The top edge of our steel ice chest needs a moulding that finishes it like furniture and carries the plastic liner. This is the piece for the long sides, 785 mm over the posts; 40,000 a year.

Heights run from the post tops, depths from the posts' outer face. The liner's rim, 2.5 mm thick, must rest 37 mm up. Its edge is 14.5 mm in and the tub's wall 29 mm in. The 0.6 mm chest wall has its back 5.6 mm in and its top edge 1 mm down. The corner posts are 60 mm wide. For their top 14 mm they are cut back to 4 mm deep, so a weld flange can enter them. A moulding of matching profile meets this one at each corner, at 45 degrees, and is welded to it.

It carries half the lid, about 15 N. Foam under the liner should take the contents; any share that reaches the rim will be found by a load test. Outdoors, painted black.

A long piece with one profile suits roll forming: 0.8 mm DC01 strip, with the mitres notched before the rolls.

From the top, a ledge runs from 11 mm outside the posts to 27 mm inside. It gives the liner's rim 12.5 mm to lie on and stops 2 mm short of the tub. Outside, a 15 mm fascia drops to two 5 mm steps at 45 degrees with a flat between, which make the cornice. The sheet then passes in over the post and wall and turns down into a 12 mm flange, spot welded behind the wall.

That flange ends 50 mm from each corner, so it reaches 10 mm into the post and stays clear of the flange from the other side. The mitred ends make the piece 807 mm long at its tips. The ends of the steps are trimmed square to the sheet, so the corner can be welded and dressed.

CAD program (CadQuery, mm):

```python
"""Long moulding."""

import cadquery as cq

LENGTH = 785
BEND_R = 1  # inside every fold, except those of the brackets and collars
POST_W = 60
POST_PROUD = 5
WALL_T = 0.6
CORNICE_T, CORNICE_H, CORNICE_OUT, CORNICE_STEP, FASCIA_H = 0.8, 37, 11, 5, 15
CORNICE_LAP, CORNICE_TUCK, CORNICE_IN = 12, 10, 27  # weld flange behind the wall and into the posts, and the ledge under the liner's rim
WALL_IN = POST_PROUD + WALL_T  # from a post's face to the back of the wall
_half = CORNICE_T / 2
_fascia, _bead = CORNICE_OUT - _half, CORNICE_OUT - CORNICE_STEP - _half
CORNICE_LINE = [(-CORNICE_IN, CORNICE_H - _half), (_fascia, CORNICE_H - _half), (_fascia, CORNICE_H - FASCIA_H),
                (_bead, CORNICE_H - FASCIA_H - CORNICE_STEP), (_bead, CORNICE_STEP + _half), (_bead - CORNICE_STEP, _half),
                (-WALL_IN - _half, _half), (-WALL_IN - _half, -CORNICE_LAP)]


def folded(line, t, radius=BEND_R):
    """Section of a folded sheet about its middle line."""
    points = [cq.Vector(*p) for p in line]
    normals = [cq.Vector(0, 0, 1).cross((b - a).normalized()) for a, b in zip(points, points[1:])]
    left, right = [], []  # start, middle and end of each bend's arc
    for p, n1, n2 in zip(points[1:], normals, normals[1:]):
        turn = 1 if n1.cross(n2).z > 0 else -1
        centre = p + (n1 + n2) * (turn * (radius + t / 2) / (1 + n1.dot(n2)))
        for arcs, offset in ((left, t / 2), (right, -t / 2)):
            r = offset - turn * (radius + t / 2)
            arcs.append([centre + n * r for n in (n1, (n1 + n2).normalized(), n2)])

    first, last = normals[0] * (t / 2), normals[-1] * (t / 2)
    start = points[0] + first
    section = cq.Workplane("YZ").moveTo(start.x, start.y)
    for a, b, c in left:
        section = section.lineTo(a.x, a.y).threePointArc((b.x, b.y), (c.x, c.y))
    for p in (points[-1] + last, points[-1] - last):
        section = section.lineTo(p.x, p.y)
    for a, b, c in reversed(right):
        section = section.lineTo(c.x, c.y).threePointArc((b.x, b.y), (a.x, a.y))
    end = points[0] - first
    return section.lineTo(end.x, end.y).close()


def cornice_flange(side):
    return side - 2 * (POST_W - CORNICE_TUCK)


length = LENGTH

# half the rail, mitred at 45 degrees
mitre = (
    cq.Workplane("XY")
    .polyline([(0, -length / 2), (length, length / 2), (0, length / 2)])
    .close()
    .extrude(2 * CORNICE_H, both=True)
)
rail = folded(CORNICE_LINE, CORNICE_T).extrude(length).intersect(mitre)

for a, b in zip(CORNICE_LINE[1:5], CORNICE_LINE[2:6]):  # the steps end square to the sheet, for a corner weld
    start, step = cq.Vector(0, *a), cq.Vector(0, *b) - cq.Vector(0, *a)
    way, middle, edge = step.normalized(), start + step * 0.5, step + cq.Vector(step.y, 0, 0)
    across = cq.Vector(0, -way.z, way.y)
    origin = middle + cq.Vector(length / 2 + middle.y + way.z * CORNICE_T / 2, 0, 0)
    end = cq.Plane(origin, across, edge.cross(across))
    rail = rail.cut(cq.Workplane(end).box(3 * CORNICE_T, edge.Length, 2, centered=(True, True, False)))

flange_end = (
    cq.Workplane("XY")
    .box(length, CORNICE_IN, 2 * CORNICE_LAP, centered=False)
    .translate((cornice_flange(length) / 2, BEND_R - WALL_IN - CORNICE_IN, CORNICE_T - 2 * CORNICE_LAP))
)
rail = rail.cut(flange_end).mirror("YZ", union=True)

result = rail
```
